Between the base and the arm of a microscope, the upper end of the focus rail stands open to dust and fingers. This cover closes the gap at the front and both sides.

Datum in mm: optical axis x 0, y 0; bench z 0.
- The base ends at z 154 and the arm begins at z 225, rising with its draft to z 225.9 at the front; both are about 135 wide here.
- The tower's face behind is at y 200.
- Two posts, 10 mm in diameter and tapped M4, end at y 150, at x ±42, z 188.
- The rail and its block need the space behind y 184, across x ±30.
- The stage's bracket runs forward from the block, below the cover, in a slot in the base's top across x ±48. The bracket is 90 wide, and its top travels between z 128 and z 154.
- The stage drive comes back to y 145.5 in front.
- It must come off for service from the front.
- It bears nothing but a hand's touch. Build rate: 400 a year.

With only a hand's touch to bear, a thin folded sheet is enough. I laser-cut DC01 steel, 1 mm thick, bend it twice into a U and paint it. No tool has to be made.

The front is 136 mm wide, in line with base and arm to within about a millimetre. It lies against the posts at y 150, so its outer face is at y 149, 3.5 mm clear of the stage drive. The sides run back to within 0.3 mm of the tower, so the sheet never jams between tower and posts.

It is 69.2 mm high in a gap of 71 mm at the tower. That leaves 0.9 mm at top and bottom, which takes up the spread of the painted parts above and below. The arm's draft widens the top gap to 1.8 mm at the front. Two 4.5 mm holes let the band shift by 0.25 mm on its M4 screws, so the two gaps can be brought closer to each other. The bends have a 3 mm inside radius.

The band doesn't close the slot in the base's top. With the stage down, 26.9 mm stands open between bracket and band, enough for a finger, and it closes to 0.9 mm as the stage rises. The band can't reach lower, so I ask the bracket's designer for an upright sheet on the bracket's top, 1 mm thick, 90 mm wide and 28 mm high. Its front stands at y 151, 1 mm behind the band's inner face, and its foot turns back, because a foot turned forward would strike the band with the stage up. The sheet laps the band by 1.1 mm with the stage down and stays 1 mm below the posts with the stage up. Beside it, the 3 mm between bracket and slot stays open on each side, which lets in some dust but no finger. The sheet belongs to the bracket, so the model below is the band alone.

The part in FreeCAD (millimetres):

```python
"""Band. Here y 0 is its front face, which sits at y 149 from the optical axis; x and z are as in the brief."""

import FreeCAD as App
import Part
from FreeCAD import Vector

Y = Vector(0, 1, 0)
HALF = 69
BACK = 200
BAND_FRONT, BAND_LOW, BAND_HIGH = 149, 154, 225
BAND_SCREWS = [(-42, 188), (42, 188)]


def rounded_box(half, front, back, low, high, r):
    """A box centred across X, with its two upright front edges rounded."""
    box = Part.makeBox(2 * half, back - front, high - low, Vector(-half, front, low))
    corners = [e for e in box.Edges
               if abs(e.CenterOfMass.y - front) < 0.001 and abs(abs(e.CenterOfMass.x) - half) < 0.001]
    return box.makeFillet(r, corners)


h, depth = HALF - 1, BACK - BAND_FRONT - 0.3
low, high = BAND_LOW + 0.9, BAND_HIGH - 0.9

band = rounded_box(h, 0, depth, low, high, 4)
band = band.cut(rounded_box(h - 1, 1, depth + 10, low - 1, high + 1, 3))

for x, z in BAND_SCREWS:
    band = band.cut(Part.makeCylinder(4.5 / 2, 3, Vector(x, -1, z), Y))

result = band
Part.show(result)
```
